The rod to be designed passes through the seals of an underwater gripper and moves its jaws. With the rod in its reference position and zero at the rear face of an aluminium clevis, counted rearward, the clevis has an M6 thread right through its 7.5 mm base, with a jaw moving just ahead; two O-rings for a 10 mm rod sit at 16.5 and 26.5 mm in a 10.05 mm bore, and a bronze nut from 44 mm on has an M10 x 1 thread 9 mm deep. The rod moves 9.1 mm forward and 4.4 mm back, and a screw tip stands fixed at 57.5 mm. It pulls up to 1,270 N at the clevis, in silty fresh or salt water at 30 bar, and is put in from the rear; 60 a year.

Silt and salt reach the sealing surface at every stroke, so I choose 316, turned with a smooth 10 mm track between its two threads.

The rear end is threaded M10 x 1 over 8 mm. A fine thread at full diameter costs no step, and at full forward stroke it still stops several millimetres short of the rear O-ring. The rod ends at 52 mm, which leaves 1.1 mm to the screw tip when it is fully back.

At the front an M6 stud leaves a shoulder for the clevis to tighten against. It is 7 mm long, 0.5 mm less than the clevis base, so it cannot touch the jaw. A 4.6 mm undercut lets the thread finish clear of the shoulder. This is the weakest section: 1,270 N on 16.6 mm² is 76 MPa, well within 316.

The stud end enters the O-rings first, so the shoulder has a 0.6 mm chamfer. It starts at 8.8 mm, smaller than the rings' 9.5 mm bore, and opens them without cutting.

The model, in OpenSCAD:

```openscad
// Push rod. z points forward, and the clevis's rear face, from which the brief counts rearward, is at z = 28.5.

$fn = 96;

ROD_D = 10;
CLEVIS_FROM = 28.5;
CLEVIS_ROOT = 36;
STUD = 6;
NUT_AT = -15.5;
ROD_THREAD_L = 8;

neck_d = 4.6;
neck_l = 2;
thread_chamfer = 0.7;
shoulder_chamfer = 0.6;

tip = CLEVIS_ROOT - 0.5;
rear = NUT_AT - ROD_THREAD_L;

rotate_extrude()
    polygon([
        [0, rear],
        [ROD_D / 2 - thread_chamfer, rear],
        [ROD_D / 2, rear + thread_chamfer],
        [ROD_D / 2, CLEVIS_FROM - shoulder_chamfer],
        [ROD_D / 2 - shoulder_chamfer, CLEVIS_FROM],
        [neck_d / 2, CLEVIS_FROM],
        [neck_d / 2, CLEVIS_FROM + neck_l],
        [STUD / 2, CLEVIS_FROM + neck_l],
        [STUD / 2, tip - thread_chamfer],
        [STUD / 2 - thread_chamfer, tip],
        [0, tip]
    ]);
```
